A robot's electrical box, 775 mm long and 264 mm high outside, is open at the front and needs a cover that keeps dust and drips out, can be earthed, and comes off for service with ordinary tools. Four metal posts inside end 2.5 mm in front of the box's edge, with M4 threads at 14 and 761 mm from the left and 30 and 251 mm from the bottom. Rubber grommets in both end walls reach to 15.5 mm behind that edge; 120 boxes are built a year.

A flat plate would leave a 2.5 mm slit all round, because the posts stop it before the box's edge. So the lid is a shallow pan whose rim reaches back over the box's walls.

The rim is 13 mm deep. It overlaps the walls by 9 mm, enough that drips run off outside, and ends 6.5 mm before the grommets. Inside, it leaves 0.5 mm on every side for paint and folding errors.

The folds alone would leave an opening 3.4 mm square in each corner, which reaches 4.9 mm back from the lid's face, past the box's edge at 4 mm, and lets drips and dust in. So all four corners are TIG-welded shut over a copper backing and dressed flush inside and out, ahead of painting.

Sheet of 1.5 mm DC01 is stiff enough once four edges are folded, and the lid weighs about 2.7 kg, which one person can hold while undoing the screws. Aluminium would be lighter but dearer, and this part does not move fast.

Four 4.5 mm holes meet the posts. Screwed to metal, the lid is earthed through them, provided the contact spots stay free of paint. The blank is laser-cut, and the long cut edges are broken by 0.3 mm before painting, since hands hold them.

The part in CadQuery (millimetres):

```python
"""Box lid, drawn in the box's own coordinates: the box spans x -947 to -172 and z 552 to 816 (up), and its open edge lies at y = 222, facing +y."""

import cadquery as cq

CLEAR = {3: 3.4, 4: 4.5, 5: 5.5, 6: 6.6, 8: 9, 10: 11, 12: 13.5, 16: 17.5, 20: 22}
EDGE_BREAK = 0.3  # on the cut edges of pieces that are too large to tumble
BOX_X0 = -947
BOX_X1 = -172
BOX_Z0 = 552
BOX_Z1 = 816
BOX_FRONT = 222
LID_SCREWS = [(x, z) for x in (BOX_X0 + 14, BOX_X1 - 14) for z in (BOX_Z0 + 30, BOX_Z1 - 13)]


def pan(x0, x1, z0, z1, y, high, t):
    """A sheet with four walls folded up round its floor, t being the inside radius too; its corners are welded shut and dressed flush."""
    middle = ((x0 + x1) / 2, y, (z0 + z1) / 2)
    room = (
        cq.Workplane("XZ", origin=middle)
        .workplane(offset=t)
        .rect(x1 - x0 - 2 * t, z1 - z0 - 2 * t)
        .extrude(high + 1 - t)
        .faces(">Y").edges().fillet(t)
    )
    return (
        cq.Workplane("XZ", origin=middle)
        .rect(x1 - x0, z1 - z0)
        .extrude(high)
        .faces(">Y").edges().fillet(2 * t)
        .cut(room)
    )


def box_lid_blank():
    holes = (
        cq.Workplane("XZ", origin=(0, BOX_FRONT + 4, 0))
        .pushPoints(LID_SCREWS)
        .circle(CLEAR[4] / 2)
        .extrude(1.5)
    )
    return pan(BOX_X0 - 2, BOX_X1 + 2, BOX_Z0 - 2, BOX_Z1 + 2, BOX_FRONT + 4, 13, 1.5).cut(holes)


blank = box_lid_blank()

result = blank.faces("<Y").edges().chamfer(EDGE_BREAK)  # the rim's free edge, inside and out
```
